- Joins a suction pad to the two stems that carry it.
- Datum: pad centre on the pad's upper face, y along the pad.
- Pad: aluminium plate, 500 × 100 mm, with blind M6 threads at x = ±19, y = ±92. Its hose coupling, 24 mm across, stands at y = 155. The panel's face is 23 mm below the datum.
- Stems: at y = ±60, upright. Each ends in a 14 mm shoulder and an M10 stud 18 mm long, which takes a nut 16 mm across flats from below. The pad cannot be drilled for them.
- Worst load, with half the pads lost: 981 N straight pull, or 490 N along y at the panel's face.
- Outdoors, knocked against panels.
- Needed: 960 a year.

The stems' nuts need room above a pad that must stay airtight, so the part has to stand clear of it. A strip bent to a hat does that: 55 mm wide, 204 mm long and 40 mm high, with 35 mm free underneath.

The legs' outer faces are 158 mm apart. That leaves the stems' shoulders flat metal up to the upper bends, and lets the M6 washers lie flat outside the lower ones.

I use 5 mm S235, laser-cut and bent. Both loads ask about the same of it: sideways, 245 N per stem × 63 mm is 15.4 N m; in a straight pull, 490 N × the 32 mm from stem to screw is 15.7 N m. Even if the section across one stem hole took it all, 15,700 / 187 = 84 MPa.

All holes lie close to bends, which would distort them, so they are drilled afterwards: 6.6 mm for the screws and 10.2 mm for the studs. The stems' seats stay free of powder coat, so the joints cannot settle.

The model, in OpenSCAD:

```openscad
// Bridge.

$fn = 96;
eps = 0.01;

SIDES = [-1, 1];
BRIDGE_W = 55;
BRIDGE_H = 40;
BRIDGE_T = 5;
BRIDGE_SPAN = 158;
BRIDGE_L = 204;
BRIDGE_SCREWS = [for (j = SIDES, i = SIDES) [i * 19, j * 92]];
BRIDGE_HOLE = 6.6;
STEM_Y = 60;
STEM_HOLE = 10.2;

foot = BRIDGE_L / 2;
leg = BRIDGE_SPAN / 2;

function arc(centre, r, from, to) =
    let (steps = $fn / 4)
    [for (k = [0 : steps])
        let (a = from + (to - from) * k / steps)
        centre + r * [cos(a), sin(a)]];

// Half of the bent strip's section; bends of one thickness inside.
module half_section(thickness) {
    foot_bend = [-leg - thickness, 2 * thickness];
    top_bend = [-leg + 2 * thickness, BRIDGE_H - 2 * thickness];
    polygon(concat(
        [[-foot, thickness]],
        arc(foot_bend, thickness, 270, 360),
        arc(top_bend, 2 * thickness, 180, 90),
        [[0, BRIDGE_H], [0, BRIDGE_H - thickness]],
        arc(top_bend, thickness, 90, 180),
        arc(foot_bend, 2 * thickness, 360, 270),
        [[-foot, 0]]
    ));
}

module strip_section(thickness) {
    half_section(thickness);
    mirror([1, 0]) half_section(thickness);
}

module hole(d) {
    translate([0, 0, -eps])
        cylinder(d = d, h = BRIDGE_H + 2 * eps);
}

module bridge() {
    difference() {
        rotate([90, 0, 90])
            linear_extrude(height = BRIDGE_W, center = true)
                strip_section(BRIDGE_T);
        for (p = BRIDGE_SCREWS)
            translate(p) hole(BRIDGE_HOLE);
        for (s = SIDES)
            translate([0, s * STEM_Y]) hole(STEM_HOLE);
    }
}

bridge();
```
